- Keeps splashes and dust out between a robot joint's housing and its plastic cap.
- The housing is a round barrel, 75 mm across, cut off on a plane sloping 18°. Its wall at this rim is 2.2 mm wide at the highest point and 2.8 mm at the lowest. At the highest point the fillet of a side port widens the rim outward by about 1 mm more.
- The cap's lip faces this rim. Fixed stops hold the two 1.0 mm apart all the way round.
- The cap is a thin moulding on three screws, so the seal may push back only lightly.
- It should stay with the cap when that is taken off, and seal again afterwards.
- No motion between the faces.
- 3,000 a year.

A light push-back and a gap that varies a little suit closed-cell foam better than solid rubber. It is 1.5 mm thick, so the 1.0 mm gap squeezes it by a third.

The barrel is cut at a slope, so its rim is an ellipse and not a circle: 75 mm across and 75 / cos 18° = 78.9 mm long. Cut flat to this shape, the gasket lies on the slope without stretching or wrinkling. The band is 3.1 mm wide across the short axis, enough to cover the barrel's wall even where it is 2.8 mm. The extra 1 mm at the port's fillet stays bare, outside the seal.

Die cutting from sheet needs only a simple knife. The gasket is glued to the cap, so it lifts off with it.

The part in CadQuery (millimetres):

```python
"""Medium gasket."""

from math import cos, radians
import cadquery as cq

GASKET = 1.5
GASKET_WIDE = 3.1

d = 75  # housing
slope = 18  # of the cap's seat
r = d / 2


def gasket_radii(inset=0.0):
    return (r - inset) / cos(radians(slope)), r - inset


result = (
    cq.Workplane("XY")
    .ellipse(*gasket_radii())
    .ellipse(*gasket_radii(GASKET_WIDE))
    .extrude(GASKET)
)
```
